This is the upper cover of a garden robot, over its electronics. Datum: floor under the mast's axis, nose −y.

The lower cover ends at z 201.5, but ahead of y −122 at z 168, where a laser scanner looks out under this cover. It reaches 243 to the sides, 341 nose, 221 tail, and 269 at front facets turned 34.5° from the sides. Inside, a deck at z 210 carries a computer up to z 256, and leads up to about 305 behind the mast.

A mast stands on top at z 325. Its plate lies below at z 322, with M5 bolts at (±32,±48), 5 mm dowels at (0,±60) and sockets within 40 mm of the axis. Sonar pockets, 78 wide, z 227 to 270, sit at (±169,−220) and in the sides at y 27; a nose grille, 128 wide, reaches z 256. A 102 mm disc, 3 thick, is bonded into a dish in the bonnet at y −212.

The rear takes two 22 mm panel fittings, one of them the emergency stop, two 16 mm ones and a 252 x 88 access hatch on six M4 screws. Sun and rain. 30 a year.

At 30 a year a cover of this size wants one cheap tool. I thermoform it from 5 mm ABS over a tool of the inside shape, rout the openings and paint it against the sun. The sheet stretches to about 1.6 times the area it covers, so 5 mm leaves the drawn 3 mm on average; 3 mm sheet would leave under 2. It stays thicker on the flat top and gets thinner toward the rim. The router skims the flat top to 3 mm, which fills the room between mast and plate.

The sheet must lift off its tool, so every wall leans: about 3° in the band at the rim, and 5° to 11° above it. Corners have a 24 mm radius and upper edges 7 mm, so the sheet doesn't thin sharply there.

The top is flat only round the mast. The bonnet falls 11.5° to the nose and still clears the computer by over 30 mm. The rear slopes at 45°, so buttons and hatch face a standing person.

Mast holes are 6 mm for the bolts and 5.2 for the dowels, round an 80 mm opening for the sockets. Under the hatch I rout two openings and not one, which leaves a web between them for its middle screws.

The part in FreeCAD (millimetres):

```python
"""Shell."""

import math
import FreeCAD as App
import Part
from FreeCAD import Vector

WALL = 3  # formed covers
HALF_WIDTH, FACET_REACH, NOSE_REACH, FACET_ANGLE, CORNER_R = 243, 267, 337, 34.5, 24
TAIL_REACH, TAIL_LEAN, REAR_SLOPE = 221, 5, 45
RIM_Z, BAND_Z, STEP_Z, DECK_Z = 203, 220, 226, 325
BAND_IN, STEP_IN, SIDE_LEAN, FRONT_LEAN, EDGE_R = 1, 3.6, 9, 11, 7
DECK_HALF, DECK_FRONT, DECK_REAR, SHOULDER_LEAN, BONNET_SLOPE = 195, 112, 145, 31, 11.5
DISH_DOWN = 102
DISH_D = 138
DISH_FLOOR_D = 112
DISH_DEEP = 3
GROOVE_Z, GROOVE_W, GROOVE_X, GROOVE_Y = 212, 2.5, 241, (-85, 160)
SHELL_CUTTER_R = 25
WINDOW_W, WINDOW_Z = 78, (227, 270)
POCKETS = {"corner": (-FACET_ANGLE, -85, 264, 248, 262), "side": (0, 27, 237, 222, 238)}  # heading, place along the wall; reach of window, back and mouth
NOSE_WINDOW, GRILLE_TOP = (128, 338), 256  # width, reach
PANEL_DOWN, STOP_X = 58, -155  # the stop's head stays inside the tail
RESET_X, SWITCH_X, SOCKET_X = -195, 150, 190
HATCH_DOWN = 50
HATCH_SCREWS = [(x, y) for x in (-117, 0, 117) for y in (26, -26)]
HATCH_X = (9, 108)
HATCH_Y = (157, 204)
HATCH_R = 5
MAST_BOLTS = [(x, y) for x in (32, -32) for y in (48, -48)]
MAST_PINS = [(0, 60), (0, -60)]
MAST_BOLT_HOLE, MAST_PIN_HOLE = 6, 5.2  # in the shell
MAST_WAY_D = 80


def sin(a):
    return math.sin(math.radians(a))


def cos(a):
    return math.cos(math.radians(a))


def tan(a):
    return math.tan(math.radians(a))


def wall(heading, reach, z, lean=0):
    """A wall that faces the heading, stands at reach from the mast's axis at height z, and leans in; x runs along it, y up it."""
    out = Vector(cos(heading), sin(heading), 0)
    along = Vector(-out.y, out.x, 0)
    normal = out * cos(lean) + Vector(0, 0, sin(lean))
    return App.Placement(out * reach + Vector(0, 0, z), App.Rotation(along, normal.cross(along), normal, "ZXY"))


def on(plane, x=0, y=0, z=0):
    return plane * App.Placement(Vector(x, y, z), App.Rotation())


def both_sides(half):
    return half + [(-x, y) for x, y in half[::-1] if x]


def rods(points, d, low, high, plane=App.Placement()):
    """Round bars square to a plane, for bosses and holes."""
    axis = plane.Rotation.multVec(Vector(0, 0, 1))
    return [Part.makeCylinder(d / 2, high - low, plane.multVec(Vector(x, y, low)), axis) for x, y in points]


def rounded(corners, radius=0, z=0):
    """The outline of a flat polygon at height z; radius is one for all corners, or a list."""
    radii = radius if isinstance(radius, list) else [radius] * len(corners)
    points = [Vector(x, y, z) for x, y in corners]
    bends = []
    for i, (point, r) in enumerate(zip(points, radii)):
        before = (points[i - 1] - point).normalize()
        after = (points[(i + 1) % len(points)] - point).normalize()
        half = before.getAngle(after) / 2
        middle = (before + after).normalize() * (r / math.sin(half) - r)
        setback = r / math.tan(half)
        bends.append((point + before * setback, point + middle, point + after * setback))
    edges = []
    for i, (start, middle, end) in enumerate(bends):
        edges.append(Part.LineSegment(bends[i - 1][2], start).toShape())
        if radii[i]:
            edges.append(Part.Arc(start, middle, end).toShape())
    return Part.Wire(edges)


def plan(side, facet, nose, tail):
    """The body's six corners, from the reach of its walls."""
    return both_sides([((facet - nose * sin(FACET_ANGLE)) / cos(FACET_ANGLE), -nose), (side, (side * cos(FACET_ANGLE) - facet) / sin(FACET_ANGLE)), (side, tail)])


def window(heading, along, reach, width, heights, radius):
    """What a disc cutter takes out of a wall when its centre runs along it at reach."""
    half, back = width / 2, reach - radius
    corners = [(back, along - half), (reach + 40, along - half), (reach + 40, along + half), (back, along + half)]
    turned = [(x * cos(heading) - y * sin(heading), x * sin(heading) + y * cos(heading)) for x, y in corners]
    shape = rounded(turned, [radius, 0, 0, radius], heights[0])
    return Part.Face(shape).extrude(Vector(0, 0, heights[1] - heights[0]))


BONNET = wall(-90, DECK_FRONT, DECK_Z, 90 - BONNET_SLOPE)
REAR_PANEL = wall(90, DECK_REAR, DECK_Z, REAR_SLOPE)
PANEL_HOLES = [(STOP_X, 22.5), (RESET_X, 16.5), (SWITCH_X, 22.5), (SOCKET_X, 16.5)]  # 22 and 16 mm panel fittings
HATCH_SEAT = on(REAR_PANEL, 0, -HATCH_DOWN)


def shell_body(depth=0):
    """The faceted upper body, or what lies a depth under its skin."""
    reach, leans = (HALF_WIDTH, FACET_REACH, NOSE_REACH, TAIL_REACH), (SIDE_LEAN, FRONT_LEAN, FRONT_LEAN, TAIL_LEAN)
    drop, top = depth / 4, DECK_Z - depth
    rows = [(RIM_Z, [0] * 4), (BAND_Z - drop, [BAND_IN] * 4), (STEP_Z - drop, [STEP_IN] * 4), (top, [STEP_IN + (top - STEP_Z + drop) * tan(a) for a in leans])]
    outlines = [rounded(plan(*(r - i - depth for r, i in zip(reach, ins))), CORNER_R - depth, z) for z, ins in rows]
    body = Part.makeLoft(outlines, True, True)
    for slope in (wall(0, DECK_HALF, DECK_Z, SHOULDER_LEAN), wall(180, DECK_HALF, DECK_Z, SHOULDER_LEAN), BONNET, REAR_PANEL):
        above = Part.makeBox(1000, 1000, 500, Vector(-500, -500, 0))
        body = body.cut(above.transformed(on(slope, 0, 0, -depth).toMatrix()))
    # the seams between the walls start at the step, the ridges lie wholly above it
    ridges = [e for e in body.Edges if all(v.Z > STEP_Z + 5 for v in e.Vertexes)]
    body = body.makeFillet(EDGE_R - depth, ridges)
    dish = Part.makeCone(DISH_FLOOR_D / 2, DISH_D - DISH_FLOOR_D / 2, 2 * DISH_DEEP)
    return body.cut(dish.transformed(on(BONNET, 0, -DISH_DOWN, -depth - DISH_DEEP).toMatrix()))


def pocket_window(kind):
    heading, along, reach = POCKETS[kind][:3]
    return window(heading, along, reach, WINDOW_W, WINDOW_Z, SHELL_CUTTER_R)


def nose_window():
    return window(-90, 0, NOSE_WINDOW[1], NOSE_WINDOW[0], (RIM_Z - 1, GRILLE_TOP), SHELL_CUTTER_R)


def drilled(low, thickness, *patterns):
    """Through holes in a level plate, from (points, diameter) pairs."""
    return [rod for points, d in patterns for rod in rods(points, d, low, low + thickness)]


RIVET_NUT_HOLE = 6  # hole in the sheet

groove = window(0, sum(GROOVE_Y) / 2, GROOVE_X + SHELL_CUTTER_R, GROOVE_Y[1] - GROOVE_Y[0] + 2 * SHELL_CUTTER_R, (GROOVE_Z, GROOVE_Z + GROOVE_W), SHELL_CUTTER_R)
hatch_outline = rounded([(HATCH_X[0], HATCH_Y[0]), (HATCH_X[1], HATCH_Y[0]), (HATCH_X[1], HATCH_Y[1]), (HATCH_X[0], HATCH_Y[1])], HATCH_R)
hatch = Part.Face(hatch_outline).extrude(Vector(0, 0, DECK_Z))

cuts = []
for cut in (pocket_window("corner"), pocket_window("side"), groove, hatch):
    cuts += [cut, cut.mirror(Vector(0, 0, 0), Vector(1, 0, 0))]
cuts.append(nose_window())
cuts += drilled(DECK_Z - WALL, WALL, (MAST_BOLTS, MAST_BOLT_HOLE), (MAST_PINS, MAST_PIN_HOLE), ([(0, 0)], MAST_WAY_D))
for x, d in PANEL_HOLES:
    cuts += rods([(-x, -PANEL_DOWN)], d, -2 * WALL, WALL, REAR_PANEL)
cuts += rods(HATCH_SCREWS, RIVET_NUT_HOLE, -2 * WALL, WALL, HATCH_SEAT)

shell = shell_body().cut(shell_body(WALL))
for cut in cuts:
    shell = shell.cut(cut)

result = shell.removeSplitter()
Part.show(result)
```
